- Job: one of two holds for a removable key clamp. The clamp slides in along this part, then a wedge on its far side pushes it across.
- Datum: the seat plate's top, z 0, and the clamp's centre line, y 0; x runs along the clamp.
- Clamp's foot: its edge stands at y 25 up to z 1, then slopes in at 45 degrees to y 21 at z 5. Above that its side is upright. The foot's leading corners are cut back 2.5 mm over 4 mm.
- Seat plate: steel, 5 mm thick, with M4 threads at y 29.5, 20 mm apart in x.
- The plate ends at y 35.
- Loads: allow 1 kN sideways from the wedge. Cutting adds 40 N, 26 mm above the seat.
- The clamp is changed every few weeks, often with chips about, by people in a hurry.
- Yearly: 1,500.

The foot's slope does the work: pushed sideways against a matching 45 degree face, the clamp is also drawn down. So the bar carries that face on its underside, from y 22 at z 4 to y 26 at z 0. Its nose keeps 1 mm from the clamp's upright side, so only the slopes touch.

With 1 kN sideways comes 1 kN of lift. About the outer edge, 4.5 mm behind the screws, that makes (10.5 + 2.5) / 4.5 = 2.9 kN, or 1.4 kN for each of two M4 screws.

Sideways, the screws hold the bar by friction alone, as its 4.5 mm holes leave them 0.25 mm of play each way. Two M4 screws of class 8.8 press with about 4 kN each; less the lift, and at a friction of 0.15, they hold (8 - 1) x 0.15 = 1.05 kN. That is no margin over the wedge's 1 kN, and a slip shifts the clamp. So two 3 mm dowels, 10 mm long, take the push, in line with the screws and 16 mm to each side of the bar's middle. At 1 kN they carry 1000 / (2 x 7.07) = 71 MPa of shear, under a third of what plain steel pins stand. Their holes go right through the bar and measure 3.02 mm once coated, for a slip fit; the dowels end 2 mm below its top.

The seat plate's designer is asked for the two holes that match, at y 29.5 and 32 mm apart, reamed through to 2.98 mm. The dowels are pressed in there, flush with the plate's underside.

The clamp rubs along it at every change, so it is C45 steel with a nickel coat. It is milled with its sole up, where a chamfer mill reaches the slope.

The bar is 40 x 12 x 7 mm. Both ends are cut back 2.5 mm over 4 mm, so the foot finds its way in.

The part in CadQuery (millimetres):

```python
"""Clamp rail, drawn at its height in the machine: the seat plate's top is at z 170.5 here, and x 0 is the bar's middle."""

import cadquery as cq

CLEAR = {3: 3.4, 4: 4.5, 5: 5.5, 6: 6.6}
SLIP = 0.02  # of reamed holes on their dowels
Y_SEAT = 148
TUNNEL_TOP = 17.5
SEAT = 5
TABLE_TOP = Y_SEAT + TUNNEL_TOP + SEAT
CLAMP_HALF = 21
BEVEL = 4
ENTRY, ENTRY_LENGTH = 2.5, 4  # lead-ins on the foot and on both bars
BAR_LENGTH, BAR_IN, BAR_OUT, BAR_HEIGHT, BAR_SCREW_Y, RAIL_SCREWS = 40, 22, 34, 7, 29.5, (-10, 10)
BAR_NOSE = TABLE_TOP + 1 + CLAMP_HALF + BEVEL - BAR_IN
RAIL_DOWEL_D, RAIL_DOWELS = 3, (-16, 16)  # they take the wedge's push, which the screws hold only by friction

# The section of the bar that reaches over the clamp's bevelled foot
toe = CLAMP_HALF + BEVEL + 1
clamp_bar = [
    (BAR_IN, TABLE_TOP + BAR_HEIGHT),
    (BAR_IN, BAR_NOSE),
    (toe, TABLE_TOP),
    (BAR_OUT, TABLE_TOP),
    (BAR_OUT, TABLE_TOP + BAR_HEIGHT),
]

bar_entry = (
    cq.Workplane("XY", origin=(0, 0, TABLE_TOP))
    .polyline([
        (BAR_LENGTH / 2, BAR_IN + ENTRY),
        (BAR_LENGTH / 2 - ENTRY_LENGTH, BAR_IN),
        (BAR_LENGTH / 2, BAR_IN),
    ])
    .close()
    .extrude(BAR_HEIGHT)
)

rail = (
    cq.Workplane("YZ")
    .polyline(clamp_bar)
    .close()
    .extrude(BAR_LENGTH / 2, both=True)
    .cut(bar_entry)
    .cut(bar_entry.mirror("YZ"))
)
rail = (
    rail.faces(">Z")
    .workplane(origin=(0, 0, 0))
    .pushPoints([(x, BAR_SCREW_Y) for x in RAIL_SCREWS])
    .hole(CLEAR[4])
)
rail = (
    rail.faces(">Z")
    .workplane(origin=(0, 0, 0))
    .pushPoints([(x, BAR_SCREW_Y) for x in RAIL_DOWELS])
    .hole(RAIL_DOWEL_D + SLIP)  # reamed; the size holds after coating
)

result = rail
```
